A robot gripper holds a full drink bottle between two hard aluminium pads, by friction alone. We need a lining at each place where bottle and pad meet.

The bottle is smooth PET, 78 mm across where it is gripped, over a length of 52 mm. It weighs 0.6 kg and often hangs upright, so its weight pulls along its axis. Each pad is 44 mm high and has a shallow V with flanks tilted by 20°. A flank is flat over 18.8 mm, measured across the bottle. The bottle touches 11.3 mm from the flat's inner end, and the V leaves 1 mm between bottle and flank there.

Pressing force at each lining is up to 57 N, and about 13 N if the air fails. The bottle may be wet and must not be marked. Four linings a gripper, 400 a year.

Bare aluminium on wet PET slips, so the lining has to bring the friction. I choose NBR, 1 mm thick to fill the space that the V leaves. At a friction of 0.5, four strips at 13 N hold 26 N against the bottle's 6 N, so it stays put even without air. That friction is still to be tested on wet bottles.

The strip is 12 mm wide and 40 mm long. Centred on the line of contact it ends 1.5 mm or more inside the flat, clear of the rounded bottom of the V. Lengthwise it stops 2 mm short of each end of the pad, so no edge hangs over to be peeled off, and it stays within the bottle's 52 mm smooth band.

The corners have a 1 mm radius. The back is plain, for gluing to the pad. A laser cuts the strips from sheet, and a worn one is peeled off and replaced.

The model, in FreeCAD:

```python
"""Grip strip."""

import FreeCAD as App
import Part
from FreeCAD import Vector

PAD_HIGH = 22
STRIP_W = 12
STRIP_T = 1


def oblong(w, h, t, r):
    """A plate centred on the origin, with its upright corners rounded."""
    plate = Part.makeBox(w, h, t, Vector(-w / 2, -h / 2, 0))
    corners = [e for e in plate.Edges if e.BoundBox.ZLength > t / 2]
    return plate.makeFillet(r, corners)


strip = oblong(STRIP_W, 2 * PAD_HIGH - 4, STRIP_T, 1)

result = strip
Part.show(result)
```
